- One of the two upright plates of a fork that carries the pivots of a lifting arm.
- Datum: the centre of the upper pivot pin. The inner face is 56 mm from the fork's middle plane.
- Upper pin: 35 mm, held closely and in line with the other plate; up to 30 kN.
- Lower pin: 35 mm, 160 mm below. It passes through without touching and needs 6 mm of adjustment fore and aft. Bars outside the fork hold it.
- Adjusting lugs stand on the outer face at the lower pin's height and need plate out to 83 mm either side of the centreline.
- Foot: on a flange 250 mm across, 385 mm below the datum.
- Top: a 19 mm cross plate with M8 threads 40 mm either side of the centreline, 163.5 mm above the datum.
- Bending in the plate's plane: 1.6 kN m.
- Indoors; 120 a year.

Two pins meet this plate and only one may touch it. It is cut by laser from 15.9 mm S355 and welded to the flange. The 35 mm upper hole is then bored in line with its partner, since welding would shift a finished hole. Bearing pressure is 30 kN / (35 × 15.9 mm) = 54 MPa.

The lower pin passes through a slot of 49 × 37 mm, which gives it 7 mm each way and 1 mm above and below.

The plate is 166 mm wide to back the adjusting lugs. Across the slot that leaves 71,000 mm³ of section, so 1.6 kN m gives 23 MPa. Above the upper pin it tapers from 166 to 112 mm, with corners rounded to 10 mm. Two 9 mm holes near the top take the cross plate's screws, which hold the gap during welding and boring.

The part in OpenSCAD (millimetres):

```openscad
// Fork side.

$fn = 96;

T16 = 15.88;
T19 = 19.05;
CLEAR_8 = 9;
FORK_Z = 2820;
TOP = 3400;
FORK_W = 166;
FORK_TOP_W = 112;
FORK_KNEE = 3330;
FORK_SCREW_X = 40;
PIVOT_Z = 3224;
SPACING = 160;
PIVOT_BEARING = [35, 47, 30];
PIVOT_D = PIVOT_BEARING[0];
eps = 0.01;

foot = FORK_Z + T19 - PIVOT_Z;
knee = FORK_KNEE - PIVOT_Z;
top = TOP - PIVOT_Z;

// Reamed or bored hole through a plate, with a lead-in on both faces.
module pin_hole(d, t, lead = 0.5) {
    r = d / 2;
    rotate_extrude()
        polygon([
            [0, -eps], [r + lead + eps, -eps], [r, lead],
            [r, t - lead], [r + lead + eps, t + eps], [0, t + eps]
        ]);
}

module slot(length, width) {
    hull()
        for (x = [-1, 1] * (length - width) / 2)
            translate([x, 0])
                circle(d = width);
}

module outline() {
    difference() {
        union() {
            offset(r = 10) offset(delta = -10)
                polygon([
                    [-FORK_W / 2, foot], [FORK_W / 2, foot],
                    [FORK_W / 2, knee], [FORK_TOP_W / 2, top],
                    [-FORK_TOP_W / 2, top], [-FORK_W / 2, knee]
                ]);
            // the foot keeps its square corners
            translate([-FORK_W / 2, foot])
                square([FORK_W, -foot]);
        }
        translate([0, -SPACING])
            slot(PIVOT_D + 14, PIVOT_D + 2);  // the lower pin shifts here to level the elbow
    }
}

difference() {
    linear_extrude(T16)
        outline();
    pin_hole(PIVOT_D, T16);
    for (x = [-FORK_SCREW_X, FORK_SCREW_X])
        translate([x, top - T19 / 2 - 3, -eps])
            cylinder(d = CLEAR_8, h = T16 + 2 * eps);
}
```
